An underwater crawler floats low on its right side; right and left are as seen from ahead. We want at least 3.5 kg of net lift in seawater under the right half of its belly plate, at depths to 100 m.

Datum: the middle of the plate's front edge, on its underside; x to the right, y aft. The plate is 10 mm thick and has M6 threads at x = 90 and 270, each at y = 66, 341 and 616. A sonar 96 mm across is centred at x = -48, y = 44. A zinc anode 60 mm across is centred at x = 200, y = 701. The right side plate begins at x = 346. Forward, stay within 15 mm of the plate's edge.

The ground lies 44 mm below the plate; keep at least 10 mm clear of it. The vehicle crawls over concrete, so the underside will be scraped now and then. We need 5 a year.

Lift is volume times the difference in density. Closed-cell polyurethane foam of 0.29 g/cm³, of a grade that bears the depth, gives 0.735 kg per litre in seawater. A slab 256 mm wide and 665 mm long fits the room. At 32 mm thick it holds about 5.3 litres and lifts 3.9 kg, and it leaves 12 mm to the ground.

The slab is milled from both faces and painted. Its lower edges are rounded to 5 mm, so that they slide over a ridge instead of chipping.

Six M6 screws hold it. In water the lift presses the float against the plate, so the screws carry only about 1.5 kg in air. Their seats are bored 22 mm wide and 12 mm deep from below. With a 1.6 mm washer and a 6 mm head, the screws end 4.4 mm inside the foam, clear of the floor. Wide washers spread their clamping over the soft material.

CAD program (CadQuery, mm):

```python
"""Keel float. Seen from ahead, x runs to the right, y aft and z up from the float's underside.

The brief's datum lies at (0, 4, 32): y is 4 more here than in the brief, and the plate's underside is at z = 32.
"""

import cadquery as cq

KEEL_X, KEEL_Y, KEEL_H, KEEL_STEP = (52, 308), (-5, 660), 32, (218, 12)
KEEL_SCREWS = [(x, y) for x in (90, 270) for y in (70, 345, 620)]
LOW_EDGE_R = 5

# (x, y, corner radius)
KEEL_PLAN = [
    (KEEL_X[0], KEEL_Y[0], 14),
    (KEEL_STEP[0], KEEL_Y[0], 6),
    (KEEL_STEP[0] + 8, KEEL_STEP[1], 12),
    (KEEL_X[1], KEEL_STEP[1], 14),
    (KEEL_X[1], KEEL_Y[1], 14),
    (KEEL_X[0], KEEL_Y[1], 14),
]

foam = cq.Workplane("XY").polyline([p[:2] for p in KEEL_PLAN]).close().extrude(KEEL_H)
for x, y, r in KEEL_PLAN:
    foam = foam.edges(cq.selectors.NearestToPointSelector((x, y, KEEL_H / 2))).fillet(r)
foam = foam.faces("<Z").edges().fillet(LOW_EDGE_R)

# Recesses in the top, at the forward edge
foam = (
    foam.copyWorkplane(cq.Workplane("XY", origin=(0, 0, KEEL_H)))
    .pushPoints([(x, KEEL_Y[0]) for x in (110, 195)])
    .circle(36 / 2)
    .cutBlind(-8)
)

# Screw holes, counterbored from the underside
foam = (
    foam.copyWorkplane(cq.Workplane("XY"))
    .pushPoints(KEEL_SCREWS)
    .circle(7 / 2)
    .cutBlind(KEEL_H)
    .copyWorkplane(cq.Workplane("XY"))
    .pushPoints(KEEL_SCREWS)
    .circle(22 / 2)
    .cutBlind(12)
)

result = foam
```
